- Seals a small colour screen to the window of its front frame against household dust, and holds the screen in place during assembly.
- Datum: the window's centre.
- Window: 28.4 x 29.5 mm, corner radius 0.5. The picture behind it is 27.7 mm square.
- Screen: 31.5 x 33.7 mm, corner radius 0.5, centred 0.5 mm below the datum.
- The gap between frame and glass is 0.36 mm once the unit is closed. A springy frame presses the screen forward from behind.
- Nothing may show in the window from the front.
- Indoor use; 30,000 a year.

Double-sided foam tape seals and holds in one piece, and it is die cut flat on its liner. At 0.5 mm free thickness, the 0.36 mm gap squeezes it by 28%, which closes small unevenness in the frame without a hard load on the glass.

The outer edge follows the screen's outline, so the widest possible rim is stuck. The inner cut is 29.2 x 30.3 mm, 0.4 mm further out than the window on every side, so that the foam stays out of sight when it is laid slightly off or spreads. That leaves a rim of 1.15 mm at the sides, 1.2 mm above and 2.2 mm below, where the screen's outline reaches further down.

The model, in FreeCAD:

```python
"""Display gasket. The origin is the window's middle."""

import FreeCAD as App
import Part
from FreeCAD import Vector

WINDOW_W = 28.4
WINDOW_H = 29.5
WINDOW_R = 0.5
DISPLAY_W = 31.5
DISPLAY_H = 33.7
DISPLAY_R = 0.5
DISPLAY_DOWN = 0.5  # the driver's ledge lies below the lit area
GASKET_T = 0.5
GASKET_BACK = 0.4


def rounded_plate(w, h, r, y=0):
    """A plate of the gasket's thickness with round corners, its middle at (0, y)."""
    plate = Part.makeBox(w, h, GASKET_T, Vector(-w / 2, y - h / 2, 0))
    corners = [e for e in plate.Edges if e.BoundBox.ZLength > GASKET_T / 2]
    return plate.makeFillet(r, corners)


outer = rounded_plate(DISPLAY_W, DISPLAY_H, DISPLAY_R, -DISPLAY_DOWN)
window = rounded_plate(WINDOW_W + 2 * GASKET_BACK, WINDOW_H + 2 * GASKET_BACK, WINDOW_R)

result = outer.cut(window)
Part.show(result)
```
